Beneath each spinning cutting disc of a robotic mower lies a sheet-metal skid plate that must stand still on the grass. The part to design joins that plate to a bearing on the motor's shaft.

Datum: the shaft's axis; z up from the blades' underside, in mm.

- Bearing: 12 × 21 × 5, from z = -6.2 to -1.2, inner ring on the shaft, which turns at 2,800 rpm.
- Skid plate: 1.5 thick, its underside at z = -3.5 round the middle, with a 27.4 hole. Three M4 nuts are fixed in it at radius 24.
- The plate's lowest ring, at z = -11.5, must touch the ground first.
- A shoulder of the shaft, 14.5 across, comes down to the bearing from above.
- The ground pushes up with 20 N, or 100 N on landing.

Sap, grit and hosing. 6,000 a year.

The ground pushes this part up, off its bearing, so the grip on the outer ring matters. I mould it in glass-filled nylon, with a seat 0.05 mm smaller than the 21 mm ring. In a boss wall of 3 mm that gives about 4 MPa of pressure, and with a friction of 0.2 some 270 N of grip. That holds only while the nylon is dry. Hosed, it swells by about 0.2%, which opens the seat by 0.04 mm and leaves 0.01 mm of the fit: some 50 N, or 25 N once creep has halved it. By itself the fit would therefore miss the 100 N of a landing by 75 N. So a snap ring 1 mm thick and 19.4 mm inside carries the push to the outer ring. Its groove, 22 mm across, is turned in the bore from z = -6.2 to -7.3 after moulding, and its 0.5 mm edge takes the 100 N at about 3 MPa. The snap ring has no lugs, as the shaft's own circlip, at most 19 mm across when it is spread, goes on through it and turns inside it. A shoulder above the ring, open to 18.3 mm, sets the depth and clears the shaft.

The boss is 27 mm across and centres the plate in its 27.4 mm hole. Round it a dished flange of 33 mm radius bears on the plate's underside.

Three pads carry the M4 screws. Their heads bear at z = -6, in pockets, so that only 2.5 mm of nylon is clamped and a short screw reaches the nut. A web 8 mm wide, level with the pad's top, joins each pad to the flange's rim. Without it the pad would stop 0.2 to 0.4 mm short of the rim, and a blade of mould steel that thin would break. Beside the web the steel is at least 1.4 mm thick.

The lowest face is at z = -10.4. That is 1.1 mm above the plate's ring, so neither nylon nor screw heads scrape the ground.

CAD program (build123d, mm):

```python
"""Disc centre."""

import math
from functools import cache
from build123d import *

DRAFT = 1
CLEAR = 4.4
DISC_SCREW_R = 24
SKID_BEARING = (12, 21, 5)
SKID_BEARING_TOP = -1.2
UP = Vector(0, 0, 1)
CUT_OUT = Mode.SUBTRACT
ASIDE = Mode.PRIVATE


def tan(degrees):
    return math.tan(math.radians(degrees))


def polar(r, count, start=0, at=(0, 0)):
    return [(at[0] + r * math.cos(a), at[1] + r * math.sin(a)) for a in (math.radians(start + 360 * k / count) for k in range(count))]


def outline(points, z=0, inset=0):
    """A closed wire through corners (x, y, radius), moved inward by inset."""
    corners = [Vector(p[0], p[1], z) for p in points]
    turn = math.copysign(1, sum(a.cross(b).Z for a, b in zip(corners, corners[1:] + corners[:1])))
    arcs = []
    for k, p in enumerate(corners):
        a, b = (p - corners[k - 1]).normalized(), (corners[(k + 1) % len(corners)] - p).normalized()
        p += UP.cross(a + b) * (turn * inset / (1 + a.dot(b)))
        r = points[k][2] if len(points[k]) > 2 else 0
        if r:
            r, half = max(r - math.copysign(1, a.cross(b).Z * turn) * inset, 0.4), math.radians(a.get_angle(b)) / 2
            arcs.append([p - a * r * math.tan(half), p + (b - a).normalized() * r * (1 / math.cos(half) - 1), p + b * r * math.tan(half)])
        else:
            arcs.append([p])
    edges = []
    for arc, after in zip(arcs, arcs[1:] + arcs[:1]):
        edges += [Edge.make_three_point_arc(*arc)] if len(arc) > 1 else []
        edges.append(Edge.make_line(arc[-1], after[0]))
    return Wire(edges)


def rod(start, end, d):
    way = Vector(end) - Vector(start)
    return Solid.make_cylinder(d / 2, way.length, Plane(start, z_dir=way))


def hole(x, y, d, z0, z1):
    return rod((x, y, z0), (x, y, z1), d)


def post(x, y, d, z0, z1, draft=DRAFT):
    """A round boss or core, d across at its tip z1 and wider toward its root z0."""
    return Solid.make_cone(d / 2 + abs(z1 - z0) * tan(draft), d / 2, abs(z1 - z0), Plane((x, y, z0), z_dir=(0, 0, z1 - z0)))


def turned(profile):
    """A body of revolution about z from corners (radius, z)."""
    return revolve(Face(Plane.XZ.location * outline(profile)), Axis.Z, clean=False, mode=ASIDE).solid()


def along_x(points, x0, x1):
    """A side outline (y, z) from x0 to x1."""
    return Plane.YZ.location * extrude(Face(outline(points, x0)), amount=x1 - x0, dir=UP, clean=False, mode=ASIDE).solid()


SKID_T = 1.5
SKID_SEAT = -2
CENTRE_BOSS, CENTRE_LOW, CENTRE_SEAT, SKID_BEARING_LOW = 27, -10.4, -6, SKID_BEARING_TOP - SKID_BEARING[2]
RING_GROOVE = (22, 1.1)  # for the snap ring under the bearing


@cache
def make_disc_centre():
    """It carries the skid plate on a bearing, so that the plate stands on the grass while the disc turns."""
    z, seat, boss, low = SKID_SEAT - SKID_T, SKID_BEARING[1] / 2 - 0.025, CENTRE_BOSS / 2, CENTRE_LOW
    with BuildPart() as centre:
        add(turned([(seat - 1.3, 0), (boss - 0.1, 0), (boss, z - 1), (boss + 0.1, low + 2.8), (30.2, z - 2.2), (30.4, z), (33, z), (32.6, z - 4.4, 2), (seat + 0.06, low), (seat, SKID_BEARING_LOW), (seat, SKID_BEARING_TOP), (seat - 1.3, SKID_BEARING_TOP)]))
        add([post(x, y, 12, z - 4.2, z) for x, y in polar(DISC_SCREW_R, 3)])
        # A web joins each pad to the rim, as the mould's steel between them would be too thin
        add([Rot(0, 0, 120 * k) * along_x([(-4, z), (4, z), (4.05, z - 3), (-4.05, z - 3)], DISC_SCREW_R, 31) for k in range(3)])
        add([*(post(x, y, 8.2, low, CENTRE_SEAT) for x, y in polar(DISC_SCREW_R, 3)), *(hole(x, y, CLEAR, z - 4, z + 1) for x, y in polar(DISC_SCREW_R, 3))], mode=CUT_OUT)
        add(hole(0, 0, RING_GROOVE[0], SKID_BEARING_LOW - RING_GROOVE[1], SKID_BEARING_LOW), mode=CUT_OUT)  # turned after moulding
    return centre.part


result = make_disc_centre()
```
